Two beams cross the large deck opening of an aluminium workboat, one at its aft end, one under the joint between two hatch panels. Both are the same piece.

- They fit between fore-and-aft deck beams whose inner faces are 1,400 apart, and are welded to them all round.
- Their tops are level with the underside of the 4 mm hatch panels.
- At the joint the panels leave a gap of 6 over the beam's middle, and both must rest on it.
- Quarter-turn latches in the forward panel grip 44, measured from the panel's top to the beam's underside. The latch's cam reaches to 10 forward of the joint's middle.

Two people, 1,500 N together, may stand at mid-span. The deck is wet and painted. We need 40 a year.

The latch fixes the depth: a grip of 44 less the 4 mm panel leaves 40 mm. Width is then the free size. At 60 mm each panel laps the beam by 27 mm, and the cam gets 20 mm of bite under its forward edge.

A 60 x 40 x 3 mm box in 6063-T6 is sawn to 1,400 mm. Taken as simply supported, 1,500 N at mid-span makes 525 N m. With a section modulus of about 6,290 mm³ at the vent hole that is 83 MPa, well inside the alloy's strength there, since the welds that soften it are at the ends. The welded ends also take part of the moment, so the real figure is lower.

Welding all round closes the box. A 5 mm hole in the underside at mid-length lets the hot gas out, which would otherwise blow through the last of the seam. Facing down, it doesn't collect rain.

The part in OpenSCAD (millimetres):

```openscad
// Hatch beam, drawn about its middle: z runs along it and y points up, so the vent is in the -y wall.

$fn = 96;

SKIN = 3;
VENT_D = 5;
CARLING_W = 60;
CARLING_H = 40;
CARLING_X = 730;

w = CARLING_W;
h = CARLING_H;
wall = SKIN;
length = 2 * CARLING_X - CARLING_W;
vent = true;

module rounded_rectangle(w, h, r) {
    offset(r = r)
        square([w - 2 * r, h - 2 * r], center = true);
}

difference() {
    linear_extrude(height = length, center = true)
        difference() {
            rounded_rectangle(w, h, 2 * wall);
            rounded_rectangle(w - 2 * wall, h - 2 * wall, wall);
        }
    if (vent)
        rotate([90, 0, 0])
            cylinder(d = VENT_D, h = h);
}
```
